Needed: an axle that joins a left and a right leg of a small walking toy through its body. Distances are from the axle's middle and are the same on both sides.

- Body bearings are plain plastic bores of 2.15 mm, from 7.8 to 11.5 mm out.
- The plastic leg hubs begin at 11.8 mm and are closed at 20.5 mm. Their bores are D-shaped: 2.06 mm round and 1.66 mm across the flat. The last 2 mm close to 1.99 mm round, to grip.
- Both hubs' flats face the same way.
- A child slides the axle through the body and pushes the legs on by thumb. It should not matter which end goes in first.
- It carries up to 3.6 mN m, and 0.44 N on a foot 21 mm out.
- It is used dry, handled often, and must not rust in the box.
- 200,000 a year.

The bearings and hubs ask for a 2 mm shaft, 41 mm long, that ends on the hubs' floors. Bending is small: 0.44 N acts 9.3 mm outside the point where the flat begins, which gives about 4 N mm and some 8 MPa in the flattened section. Soft C10C wire is ample. It is cut to length, its flats are pressed and its tips knurled on a heading line, and nickel plating keeps off rust.

Each end has a flat that leaves 1.6 mm across. It starts 11.7 mm from the middle, just outside the bearing, so the bearing runs on a full round. Both flats lie on the same side, so the axle works either way round and sets both legs' angles.

The flat carries the torque. A short knurl at each tip only keeps the leg from sliding off, so the thumb has to force the hub over just the last 2 mm. Plain 2.00 mm tips would grip the 1.99 mm bore by only 0.01 mm, too little to hold a leg. So the round of each tip has a knurl of nine straight ridges, 2 mm long and 2.08 mm across the crests. That passes the 2.15 mm bearings, brushes the hub's 2.06 mm bore by 0.02 mm and bites 0.09 mm at its end. Chamfers of 0.3 mm help the ends into the holes.

The part in FreeCAD (millimetres):

```python
"""Medium axle, knurled at both tips. Z runs from one end, so the axle's middle is at Z = 20.5."""

import FreeCAD as App
import Part
from FreeCAD import Vector

LEAD_IN = 0.3
FLOAT = 0.3  # end float of the axles, each side
AXLE_D = 2.0
ACROSS_FLAT = 1.6  # inside the hubs the shafts are D-shaped, so each leg goes on at one angle only
KNURL_D, KNURL_L = 2.08, 2  # across the crests, which bite into the end of the hub's bore
KNURL_SQUARES = 3  # their corners are the knurl's ridges, 12 round the shaft, of which the flat leaves nine
FLANK = 11.5
SPOKE_OUT = 18.4
HUB_L = 5.6
HUB_MOUTH_DEPTH = 2.5
HUB_FLOOR = 1.0
AXLE_L = 2 * (SPOKE_OUT + HUB_L - HUB_MOUTH_DEPTH - HUB_FLOOR)
FLAT_OUT = FLANK + FLOAT - 0.1  # the flats begin outside the bearings


def axle_flats(length):
    """Both ends are flat on the same side, so an axle goes in either way round."""
    return [(0, length / 2 - FLAT_OUT), (length / 2 + FLAT_OUT, length)]


d = AXLE_D
length = AXLE_L
flats = axle_flats(AXLE_L)

lead_ins = Part.makeCylinder(d, length)
rims = [e for e in lead_ins.Edges if isinstance(e.Curve, Part.Circle)]
lead_ins = lead_ins.makeChamfer(LEAD_IN + d / 2, rims)  # cones that chamfer the shaft by LEAD_IN, and its ridges with it

side = KNURL_D / 2 ** 0.5
squares = []
for z in (0, length - KNURL_L):
    for i in range(KNURL_SQUARES):
        square = Part.makeBox(side, side, KNURL_L, Vector(-side / 2, -side / 2, z))
        squares.append(square.rotated(Vector(0, 0, 0), Vector(0, 0, 1), 45 + i * 90 / KNURL_SQUARES))

pin = Part.makeCylinder(d / 2, length).multiFuse(squares).removeSplitter()
pin = pin.common(lead_ins)
for start, end in flats:
    pin = pin.cut(Part.makeBox(d, d, end - start, Vector(ACROSS_FLAT - d / 2, -d / 2, start)))

result = pin.removeSplitter()
Part.show(result)
```
